We need the adapter that carries an upright servo motor over a reducer. Take the motor's mounting face as z = 0, with z toward the reducer.

Motor: 180 mm spigot, 3.5 mm high; four M12 screws on a 215 mm circle at 45°, through its 16 mm flange. A 4 mm O-ring lies in its spigot, in a groove whose floor is at z = 1.8. Casting: a 270 mm bore, open toward the reducer, with its floor at z = 0, open in the middle for the motor, and a parallel wall to z = 19; four M10 threads in the floor on a 250 mm circle at 0°, with screw heads 16 mm across and 10 high. Reducer: its back is at z = 30, and a 47 mm neck turns at 3,000 rpm from z = 6 on.

Peak torque is 90 N m and the motor weighs 26 kg. Grease below and water above must not meet. 500 a year.

All the fits are round and share one axis, so this is a turned part: C45 from a sawn disc, holes drilled in a jig, then zinc plated.

The rim is 269.84 mm across and 14 mm thick, and centres in the casting's bore. A groove in it, 266 mm at the root and 3.4 mm wide, takes a 2.5 mm O-ring and squeezes it to about 2 mm. The M10 screws pass the rim in 11 mm holes. Inside them the flange grows to 25 mm thick, but only 232 mm across, because the screw heads begin 117 mm from the centre. That leaves 5 mm to the reducer.

The 180 mm recess is 5 mm deep, so the motor's 4 mm ring has 3.2 mm of room and seals on the floor. A 50 mm bore clears the turning neck by 1.5 mm all round. The M12 threads run right through, so their screws need sealant. The M10 screws need it too, under their heads: their holes lie inside the rim's O-ring and lead from the grease to the joint on the casting's floor, which the water reaches from the middle.

CAD program (CadQuery, mm):

```python
"""Motor flange."""

import cadquery as cq

LEAD_IN = 0.5
WIDE_SLIP = 0.16
CLEAR = {3: 3.4, 4: 4.5, 5: 5.5, 6: 6.6, 8: 9, 10: 11, 12: 13.5, 16: 17.5, 20: 22, 24: 25}

MAIN_SPIGOT, MAIN_CIRCLE, MAIN_SCREW = 180, 215, 12

FLANGE_D, FLANGE_THICK, FLANGE_CIRCLE = 270, 25, 250
RIM_R, RIM_THICK = (FLANGE_D - WIDE_SLIP) / 2, 14
BOSS_R = 232 / 2
SPIGOT_R, SPIGOT_DEEP = MAIN_SPIGOT / 2, 5
BORE_R = 50 / 2
GROOVE_R = (FLANGE_D - 4) / 2  # root of the seal's groove

profile = [
    # outside, from the low end
    (RIM_R - LEAD_IN, 0),
    (RIM_R, LEAD_IN),
    (RIM_R, 6.6),
    (GROOVE_R, 6.6),
    (GROOVE_R, 10),
    (RIM_R, 10),
    (RIM_R, RIM_THICK - LEAD_IN),
    (RIM_R - LEAD_IN, RIM_THICK),
    (BOSS_R, RIM_THICK),
    (BOSS_R, FLANGE_THICK - LEAD_IN),
    (BOSS_R - LEAD_IN, FLANGE_THICK),
    # bore, from the high end
    (BORE_R + LEAD_IN, FLANGE_THICK),
    (BORE_R, FLANGE_THICK - LEAD_IN),
    (BORE_R, SPIGOT_DEEP + LEAD_IN),
    (BORE_R + LEAD_IN, SPIGOT_DEEP),
    (SPIGOT_R, SPIGOT_DEEP),
    (SPIGOT_R, LEAD_IN),
    (SPIGOT_R + LEAD_IN, 0),
]

result = (
    cq.Workplane("XZ")
    .polyline(profile)
    .close()
    .revolve(360, (0, 0, 0), (0, 1, 0))
    # motor screws
    .faces("<Z")
    .workplane(origin=(0, 0, 0))
    .polarArray(MAIN_CIRCLE / 2, 45, 360, 4)
    .hole(MAIN_SCREW)
    # column screws
    .faces("<Z")
    .workplane(origin=(0, 0, 0))
    .polarArray(FLANGE_CIRCLE / 2, 0, 360, 4)
    .hole(CLEAR[10])
)
```
